- Takes 0.08 A down the outside of a robot's side panel to the foil-wrapped jaw of a leg clamp.
- Distances run down the panel's outer face from its upper edge.
- 0 to 0.9 mm: a conductor 2 mm wide is soldered on here.
- 1.3 mm: the panel bends 4° inward, with 1 mm radius on its inner face. The panel is 0.3 mm thick and ends at 3.3 mm.
- 0.9 to 6.9 mm: the jaw, 3.3 mm wide with 0.5 mm corner radii. Its wood is glued to the panel above 3.1 mm, and its copper wrap starts there. The wrap's seam, a gap of 0.2 mm, runs down the middle of the side that faces the panel.
- 3.4 to 6.4 mm: an elastic band squeezes whatever lies on the wrap.
- The glue must hold the jaw against a leg that pushes with 35 mN, 12.5 mm beyond the jaw.
- It works in fresh water, and 20 are needed a year.

The lead shares the jaw's seat with the glue, so it must be narrow. The jaw's flat is 2.3 mm wide. A lead of 0.8 mm down its middle leaves 0.75 mm for glue on each side, and the two glue lines keep the jaw from rocking.

It is 6 mm long. The upper end takes the solder. The lower end runs past the panel onto the copper wrap, with about 2.6 mm of it under the band, whose squeeze makes the contact. The lead bridges the wrap's seam and bears on copper for 0.3 mm at each side of it. No solder is needed on the jaw.

I use copper foil of 0.05 mm, cut by laser and creased by 4° to follow the panel. It does not flex in use, so it needs no thinner stock. Varnish covers it except at the solder land and the pressed contact.

The model, in CadQuery:

```python
"""Lead to the jaw of a leg clamp. Narrow, so that the jaw is glued to the panel on both sides of it.

Z points up and -Y outward. The panel's upper edge is at z = FOLD_Z (19.4), its outer face at y = -SIDE_Y (-11.22), and the middle of the lead at x = 0.
"""

import math

import cadquery as cq

FOIL = 0.05  # solid copper foil, glued down
SHEET = 0.2  # polyester of the body's lower layer
PLATE = 0.3  # polyester of the panel
STAND_H = 21
LOWER_W = 19
DECK_Z = STAND_H + SHEET  # top of the body's lower layer
FOLD_R = 1.8
FOLD_Y, FOLD_Z = LOWER_W / 2, DECK_Z - FOLD_R  # centre of the arc by which the soldered conductor comes down from the body; FOLD_Z is also the panel's upper edge
LAP_W = 0.8
LAP_T = 0.03
SIDE_Y = FOLD_Y + FOLD_R - LAP_T - FOIL  # outer face of the panel
INNER_Y = SIDE_Y - PLATE
APRON_Z = 18.1
APRON_R = 1
LEAN = 4  # degrees by which the panel bends inward below APRON_Z
SHORT_STRIP = 6


def apron_section(inside, thickness, top, length):
    """A strip that hangs from the height top, this far outside the panel's inner face, and follows the panel for length from the start of its bend."""
    near = APRON_R + inside
    far = near + thickness
    lean = math.radians(LEAN)
    straight = length - (near + far) / 2 * lean  # what is left below the bend

    def at(radius, angle, down=0):
        """The point at this angle of the bend, moved down along the tangent."""
        return (
            APRON_R - INNER_Y - radius * math.cos(angle) + down * math.sin(angle),
            APRON_Z - radius * math.sin(angle) - down * math.cos(angle),
        )

    return (
        cq.Workplane("YZ")
        .moveTo(*at(far, 0, APRON_Z - top))
        .lineTo(*at(far, 0))
        .threePointArc(at(far, lean / 2), at(far, lean))
        .lineTo(*at(far, lean, straight))
        .lineTo(*at(near, lean, straight))
        .lineTo(*at(near, lean))
        .threePointArc(at(near, lean / 2), at(near, 0))
        .lineTo(*at(near, 0, APRON_Z - top))
        .close()
    )


section = apron_section(PLATE, FOIL, FOLD_Z, SHORT_STRIP - (FOLD_Z - APRON_Z))
lead = section.extrude(LAP_W / 2, both=True)

result = lead
```
